A robot's wrist housing hangs on two equal journals, each pressed from outside through an aluminium ear into a bearing in the arm's nose, so 1,200 are needed a year. Taking the ear's outer face as zero and measuring inward, the 52 H7 bore is 27 mm long, a 52 × 72 × 8 mm seal lies from 31 to 39 mm, a 40 × 68 × 19 mm tapered bearing's cone from 39 to 58 mm behind a 0.5 mm shim, and the two journals meet at 87 mm under an M16 tie bolt of 180 Nm. The bolt's head or lock nut, up to 20 mm high, must lie under a snap-on cap that grips a 68 mm rim, 3 mm deep; a hard stop puts up to 22 kN on one journal, and it must come out for bearing changes.

A flange against the ear fixes the depth here, and its 68 mm rim holds the cap. Behind it come a 52.06 mm press seat, a seal track of 51.85 mm with a lead-in cone, and a 39.97 mm bearing seat. The nose reaches the wrist's middle, so the tie bolt clamps journal on journal and leaves the preload to the shim.

The outer end is hollow to 24 mm below the ear's face, which hides the nut and gives a socket room. An M40 × 1.5 thread, 18 mm long, is cut in the same hollow. A puller screws into it and draws the journal out without prying on soft aluminium.

The weakest place is the inner end of the hollow: 22 kN at 24.5 mm on a 52 mm section with a 38.4 mm hole gives 56 MPa. Quenched and tempered 42CrMo4 bar therefore has ample reserve and keeps its seats and thread through repeated pressing. Nose and seats are turned in one chucking, the puller thread in a second.

The part in OpenSCAD (millimetres):

```openscad
// Wrist journal. z = 0 is the ear's outer face and z rises outward, so depths into the ear are negative.

$fn = 96;

SLIP = 0.03;
PRESS = 0.06;
CLEAR_16 = 17.5;
FORK_GAP = 4;  // from a cored fork to the eye that swings in it
ROD_SLOT = 35;
ROD_EAR = 62;
WRIST_EAR = 87;
ROD_EYE = ROD_SLOT - FORK_GAP;

SMALL_TAPER = [40, 19];  // 32008 X: bore, width over cup and cone
SEAL_W = 8;
// a seal's track is h11, and so passes the fork's bore unmarked; its cone starts this much smaller
TRACK_UNDER = 0.15;
TRACK_LEAD_IN = 4;
SHIM = 0.5;  // picked to the measured width over a pivot's cones for 2 to 3 kN of preload
PULLER = [40, 1.5, 38.4, 18];  // the thread that draws a journal out: diameter, pitch, core, length
JOURNAL_D = 52;
JOURNAL_FLANGE = [68, 5];  // diameter, top
JOURNAL_SEAT = -24;

// A solid of revolution from (diameter, z) points.
module round_piece(profile) {
    rotate_extrude()
        polygon([for (p = profile) [p[0] / 2, p[1]]]);
}

// From a journal's shoulder at z: the cone that leads the seal's lip on, and its track.
function seal_track(d, z) = [
    [d - TRACK_LEAD_IN, z],
    [d - TRACK_UNDER, z + 3.5],
    [d - TRACK_UNDER, z + SEAL_W + 1]
];

// A journal from the pivot's middle: the nose that butts on its fellow, the cone's seat,
// the shim's shoulder, the seal's track, and the press seat's lead-in.
function journal_end(bearing, d, length, ear) =
    let (seat = bearing[0], front = -length - SHIM - bearing[1])
    concat(
        [
            [seat - 5, -ear],
            [seat - 3, 1 - ear],
            [seat - 3, front - 2],
            [seat - SLIP, front],
            [seat - SLIP, -length]
        ],
        seal_track(d, -length),
        [[d + PRESS, SEAL_W + 2 - length]]
    );

module journal(ear) {
    flange = JOURNAL_FLANGE[0];
    top = JOURNAL_FLANGE[1];
    thread_d = PULLER[0];
    core = PULLER[2];
    length = PULLER[3];

    outside = concat(
        journal_end(SMALL_TAPER, JOURNAL_D, JOURNAL_L, ear),
        [
            [JOURNAL_D + PRESS, 0],
            [flange - 2, 0],
            [flange - 2, top - CAP_RIM],
            [flange, top - CAP_RIM],
            [flange, top - 0.5],
            [flange - 1, top]
        ]
    );
    // from the top down
    bore = [
        [thread_d, top],
        [thread_d, top - length],
        [core, top - length],
        [core, JOURNAL_SEAT],
        [CLEAR_16, JOURNAL_SEAT],
        [CLEAR_16, -ear]
    ];
    round_piece(concat(outside, bore));
}

JOURNAL_L = ROD_EAR - ROD_EYE + SEAL_W - SHIM;
CAP_RIM = 3;

journal(WRIST_EAR);
```
